Two mass spectrometers stand on the forward deck of a 1:36 spacecraft model. They are dummies: each should read as a black canister with an open inlet that looks forward, away from the deck.

The deck is painted ABS sheet, 1 mm thick. For each instrument it has one round hole of 2 mm. With the hole's centre on the deck's top face as the datum, a circle 12 mm across is free round it, and 20 mm of height. Nothing may hang below the deck.

No load is specified beyond a finger that brushes past. The part is fixed for good and may face any way round. 48 a year.

Everything here is round and the part needs no aim, so it is a lathe job: black ABS rod, turned in one chucking and left unpainted. ABS also lets me cement it to the ABS deck, where the paint is kept off under its base.

A peg of 1.6 mm, 1 mm long, drops into the 2 mm hole and ends flush with the deck's underside. The 0.4 mm of play is harmless, because the canister's flat base covers the hole and carries the cement.

The canister is 6 mm across and 5 mm high, half the width that is free, so fingers and glue can get round it. Its upper edge has a 0.6 mm chamfer, which catches the light and separates it from the inlet. The inlet is a neck of 3.6 mm, 2 mm high, with a 1.6 mm bore down to the canister's top. That is deep enough to look like an open port and leaves a 1 mm wall.

CAD program (build123d, mm):

```python
"""Spectrometer. Dummies of the ion and neutral mass spectrometers: a canister with an inlet that looks forward."""

from build123d import *

CUT_PLAY = 0.4  # usual play where a laser-cut or printed face is one side of the fit
LEAD_IN = 0.3
DECK_T = 1
PEG_HOLE_D = 2
PEG_D = PEG_HOLE_D - CUT_PLAY
CANISTER_D = 6
CANISTER_H = 5
INLET_D, INLET_H, INLET_BORE = 3.6, 2, 1.6
DOWN = (Align.CENTER, Align.CENTER, Align.MAX)


def half_section(*corners, plane=Plane.XZ):
    """A sketch through corners (radius, height), to be revolved."""
    with BuildSketch(plane) as section:
        Polygon(*corners, align=None)
    return section.sketch


top = CANISTER_H + INLET_H
with BuildPart() as canister:
    revolve(half_section((0, -DECK_T), (PEG_D / 2, -DECK_T), (PEG_D / 2, 0), (CANISTER_D / 2, 0), (CANISTER_D / 2, CANISTER_H - 2 * LEAD_IN),
                         (CANISTER_D / 2 - 2 * LEAD_IN, CANISTER_H), (INLET_D / 2, CANISTER_H), (INLET_D / 2, top), (0, top)), Axis.Z)
    with Locations((0, 0, top)):
        Cylinder(INLET_BORE / 2, INLET_H, align=DOWN, mode=Mode.SUBTRACT)

result = canister.part
```
